- Turns the drive of a motor lying flat into that of an upright drone rotor, at 5 to 1.
- Datum: rotor axis; z up; pinion axis at z -5.1, square to the rotor axis and crossing it; mm.
- Pinion: nylon, 7 teeth, module 0.4, 20°, profile shift 0.45, tip radius 1.92; its teeth lie 5.9 to 8.7 from the rotor axis, above the gear.
- Shaft: steel, 1.5 diameter, knurled where the gear sits; its head bears against the gear at z -10.6.
- A fixed bush, 3.0 diameter, ends at z -6.5. Lift pulls the gear up against it. The rotor has 0.15 of end float.
- The housing round the gear has an inner radius of about 8.3.
- Peak torque 4.7 mN m at the rotor; up to 8,000 rpm.
- 800,000 a year.

Small teeth running against nylon call for a slippery, stiff plastic, so I take acetal. At 800,000 a year it is moulded, with teeth and bore formed by one core so that they stay concentric.

Five times seven gives 35 teeth. They stand between radius 6.8 and 7.5 mm, where they roll with the pinion near its nominal radius. The tips are at z -6.3, so the pinion reaches in by 0.72 mm. The end float takes only 0.15 mm of that.

The tooth force is 4.7 mN m / 7 mm = 0.67 N. At the tip of a tooth 0.95 mm high, 0.7 mm wide and about 0.88 mm thick at its root at that radius, it gives 7 MPa.

The hub is 4.1 mm long, for a firm seat on the knurl with 0.04 mm of interference. Its upper end runs on the bush and sets the mesh. The web is 0.9 mm thick.

CAD program (CadQuery, mm):

```python
"""Crown gear."""

import math
import cadquery as cq

MOTOR_Z = -5.1
MODULE, PINION_TEETH, CROWN_TEETH, SHIFT, BACKLASH = 0.4, 7, 35, 0.45, 0.16
RATIO = CROWN_TEETH / PINION_TEETH
PINION_R = MODULE * PINION_TEETH / 2
CROWN_R, CROWN_TIP_Z, CROWN_ROOT_Z, CROWN_HUB_Z = (6.8, 7.5), MOTOR_Z - 1.2, MOTOR_Z - 2.15, (-10.6, -6.52)
SHAFT_D = 1.5
PRESS = 0.04


def turned(profile):
    """A profile of (radius, z) revolved about the Z axis."""
    return cq.Workplane("XZ").polyline(profile).close().revolve(360, (0, 0, 0), (0, 1, 0))


def involute(angle):
    return math.tan(angle) - angle


def pinion_half_tooth(radius):
    """Half the angle that a pinion's tooth covers at a radius, and the pressure angle there."""
    nominal = math.radians(20)
    pressure = math.acos(min(PINION_R * math.cos(nominal) / radius, 1))
    return (math.pi / 2 + 2 * SHIFT * math.tan(nominal)) / PINION_TEETH + involute(nominal) - involute(pressure), pressure


def crown_tooth_section(radius):
    """The crown gear's tooth at a radius: the rack that rolls with the pinion there."""
    rolling = radius / RATIO
    half, pressure = pinion_half_tooth(rolling)
    thick = (2 * math.pi / PINION_TEETH - 2 * half) * rolling - BACKLASH
    top, root = (thick / 2 + (MOTOR_Z - z - rolling) * math.tan(pressure) for z in (CROWN_TIP_Z, CROWN_ROOT_Z))
    points = [(radius, -root, CROWN_ROOT_Z), (radius, root, CROWN_ROOT_Z), (radius, top, CROWN_TIP_Z), (radius, -top, CROWN_TIP_Z)]
    return cq.Wire.makePolygon([cq.Vector(*p) for p in points], close=True)


bore, (low, high), rim = (SHAFT_D - PRESS) / 2, CROWN_HUB_Z, CROWN_R[1] + 0.05
gear = turned([(bore + 0.2, high), (bore, high - 0.3), (bore, low), (1.85, low), (1.9, CROWN_ROOT_Z - 1.3), (rim, CROWN_ROOT_Z - 1.3), (rim, CROWN_ROOT_Z),
               (CROWN_R[0] - 0.3, CROWN_ROOT_Z), (CROWN_R[0] - 0.5, CROWN_ROOT_Z - 0.4), (1.7, CROWN_ROOT_Z - 0.4), (1.65, high)])
tooth = cq.Solid.makeLoft([crown_tooth_section(r) for r in CROWN_R], True)
teeth = cq.Workplane("XY").polarArray(0, 0, 360, CROWN_TEETH).eachpoint(lambda loc: tooth.moved(loc))

result = gear.union(teeth)
```
